This part closes the foot of a bench-top robot arm from below and carries the electronics inside. Heights count up from the mounting face, radii from the foot's upright axis.

- The foot has a round recess, 90 mm across and 3.2 mm deep, round an opening of 75 mm. The ledge between them has four M2.5 threads at radius 41 mm, at 0, 90, 180 and 270°.
- Four standoffs with M3 studs 3 mm long carry the circuit boards. They stand at radius 31.5 mm, at 45, 135, 225 and 315°.
- A flat braking resistor, 49 x 36 x 1 mm, lies in the middle under one M3 x 4 screw. It gives off up to 60 W on average, which should go down into the bench.
- Nothing may stand below the mounting face, or the foot will rock.
- The boards come out for repair many times in the arm's life.
- The benches are wiped with wet cloths.
- 300 a year.

The threads decide the material. The studs and the resistor's screw each have 3 mm to bite in, and they will be undone often, so I want steel threads. I use 3 mm S235, laser cut, then drilled and tapped in a jig, and zinc plated against damp.

The disc is 89.6 mm across, which leaves 0.2 mm all round in the recess. Being 3 mm thick in a 3.2 mm recess, it stays 0.2 mm above the bench, and the foot's own rim does the bearing. The resistor's heat has to cross that small gap, and air is too poor a path for it: 60 W spread over the disc's 63 cm² needs 60 x 0.0002 / (0.026 x 0.0063) = 73 K. The ledge takes some of the heat, but over air alone the resistor could still come near the 110 °C at which its cut-out opens. So I fill the gap under the resistor with heat-conducting paste: the mounting instructions ask for 0.6 ml on the middle of the disc each time the foot is set on its bench. As the foot is bolted down, the paste spreads to 62 mm across. That covers the resistor, which is 61 mm from corner to corner, and keeps clear of the four screw heads. Any excess has room to spread, so the rim still sits on the bench. With paste, most of the heat goes straight down under the resistor's own 17.6 cm², and at 1 W/m K that needs at most 60 x 0.0002 / (1 x 0.00176) = 7 K. The bench top must be metal, as wood can't carry 60 W away.

Five M3 holes are tapped right through, so studs and screw use the full thickness and end flush. The four fixing holes are countersunk from below to 5.6 mm, so the heads stay inside the face. That leaves 1.0 mm of steel between countersink and edge. It is enough here, since these screws only hold up the plate and its boards.

The part in CadQuery (millimetres):

```python
"""Bottom plate. z = 0 is its underside, 0.2 mm above the mounting face; heat-conducting paste fills that gap under the resistor."""

import math
import cadquery as cq

METRIC = {1.6: (0.35, 1.8, 3, 3.2), 2: (0.4, 2.2, 3.8, 4.5), 2.5: (0.45, 2.7, 4.5, 5.6), 3: (0.5, 3.4, 5.5, 6.7), 4: (0.7, 4.5, 7, 9), 5: (0.8, 5.5, 8.5, 11.2)}
PLATE_D, PLATE_THICK, PLATE_PLAY, PLATE_SCREW_RADIUS, PLATE_SCREW_ANGLES = 90, 3, 0.2, 41, (0, 90, 180, 270)
DECK_POST_RADIUS = 31.5
DECK_POST_ANGLES = (45, 135, 225, 315)


def polar(radius, angle):
    return radius * math.cos(math.radians(angle)), radius * math.sin(math.radians(angle))


plate = cq.Workplane("XY").circle(PLATE_D / 2 - PLATE_PLAY).extrude(PLATE_THICK)

# M3 threads right through, at their nominal diameter
plate = (
    plate.faces(">Z")
    .workplane()
    .pushPoints([(0, 0), *(polar(DECK_POST_RADIUS, a) for a in DECK_POST_ANGLES)])
    .hole(3)
)

# M2.5 clearance holes, countersunk from the underside
plate = (
    plate.faces("<Z")
    .workplane()
    .pushPoints([polar(PLATE_SCREW_RADIUS, a) for a in PLATE_SCREW_ANGLES])
    .cskHole(METRIC[2.5][1], METRIC[2.5][3], 90)
)

result = plate
```
